This disc is the rotating part of a motor's spring-applied brake. Its front rubbing face, against a fixed steel plate with a 50 mm bore, is zero; at 4 mm a steel armature with a 30 mm bore presses on it with 480 N and lifts off by 0.15 mm. Three spacers round it leave 69 mm. It slides on a steel hub with 24 teeth with straight 30 degree flanks, 2.26 mm thick at 36 mm diameter and from 34.1 to 37.1 mm across, which reach from -12.4 to 1.65 mm. It must hold 7.2 N m, dry, at up to 120 °C, and 6,000 are needed a year.

The friction has to come from this part, as both its partners are bare steel. A filled phenolic compound gives about 0.28 and bears the heat. It is pressed from a weighed charge, then faced on both sides because its 4 mm thickness sets the brake's gap.

Only a ring from 56 to 68 mm rubs, 0.5 mm clear of the spacers. Its mean radius of 31 mm gives 2 x 480 x 0.28 x 0.031 = 8.3 N m. The pressure is 480 / 1,169 = 0.41 MPa. Inside the ring, the web is set back 0.3 mm in front and 1 mm behind.

The hub's teeth end 1.65 mm behind the front face, so a flat disc would hardly engage them. A 46 mm boss therefore reaches 5 mm forward through the plate's bore and brings the engagement to about 5.7 mm. The spline is broached, and its mouth has a lead-in for the hub.

The part in build123d (millimetres):

```python
"""Friction disc."""

import math
from build123d import *

CORE_DRAFT = 1.5  # degrees, on the pressed walls
DISC_D, DISC_FACE_D, DISC_T = 68, 56, 4
DISC_BOSS_D, DISC_BOSS_L, DISC_RECESS = 46, 5, 1
SPLINE_TEETH, SPLINE_D, SPLINE_H, SPLINE_FLANK = 24, 36, 1.5, 30  # straight flanks
SPLINE_LEAD_IN = 1


def lean(length, angle=CORE_DRAFT):
    """What a wall gains over that length by its draft."""
    return length * math.tan(math.radians(angle))


def section(points):
    """The half section of a round piece, from corners (r, z) or (r, z, radius)."""
    with BuildSketch(Plane.XZ, mode=Mode.PRIVATE) as half:
        with BuildLine():
            Polyline(*[p[:2] for p in points], close=True)
        make_face()
        for r, z, radius in (p for p in points if len(p) == 3):
            fillet(half.vertices().sort_by_distance((r, z, 0))[0], radius)
    return half.sketch


def mirrored(side):
    """The corners on the spline groove's other side, on the way back."""
    return [(x, -y) for x, y in side[::-1]]


def spline_outline(play=0.0, tip_play=0.0):
    """The friction disc's splined hole; less the play, the hub that drives it."""
    root, tip = (SPLINE_D - SPLINE_H - tip_play) / 2, (SPLINE_D + SPLINE_H - tip_play) / 2
    half = (math.pi * SPLINE_D / SPLINE_TEETH / 2 - play) / 2
    flank = [(r, lean(r - SPLINE_D / 2, SPLINE_FLANK) - half) for r in (root - 0.3, tip)]
    with BuildSketch(mode=Mode.PRIVATE) as outline:
        Circle(root)
        with PolarLocations(0, SPLINE_TEETH, 180 / SPLINE_TEETH):
            Polygon(*flank, *mirrored(flank), align=None)
        fillet([v for v in outline.vertices() if abs(v.Y) > 0.01], 0.25)
    return outline.sketch


def pressed_friction_disc(stock):
    """Only its outer ring rubs; that much is left on each face of the ring. Its boss reaches forward through the brake plate, and has a lead-in for the hub."""
    face_r, boss_r, bore_r = DISC_FACE_D / 2, DISC_BOSS_D / 2, (SPLINE_D - SPLINE_H) / 2
    front, web, back, top = -DISC_BOSS_L, 0.3, DISC_T - DISC_RECESS, DISC_T + stock
    with BuildPart() as disc:
        revolve(section([(bore_r + 2 * SPLINE_LEAD_IN, front), (boss_r - lean(web - front), front), (boss_r, web, 1), (face_r - web, web), (face_r + stock, -stock), (DISC_D / 2, -stock),
                         (DISC_D / 2 - lean(top + stock), top), (face_r + stock, top), (face_r - DISC_RECESS, back),
                         (bore_r - 0.4, back), (bore_r - 0.2, front + SPLINE_LEAD_IN)]), Axis.Z)
    return disc.part


with BuildPart() as disc:
    add(pressed_friction_disc(0))
    extrude(spline_outline(), amount=DISC_BOSS_L + DISC_T, both=True, mode=Mode.SUBTRACT)

result = disc.part
```
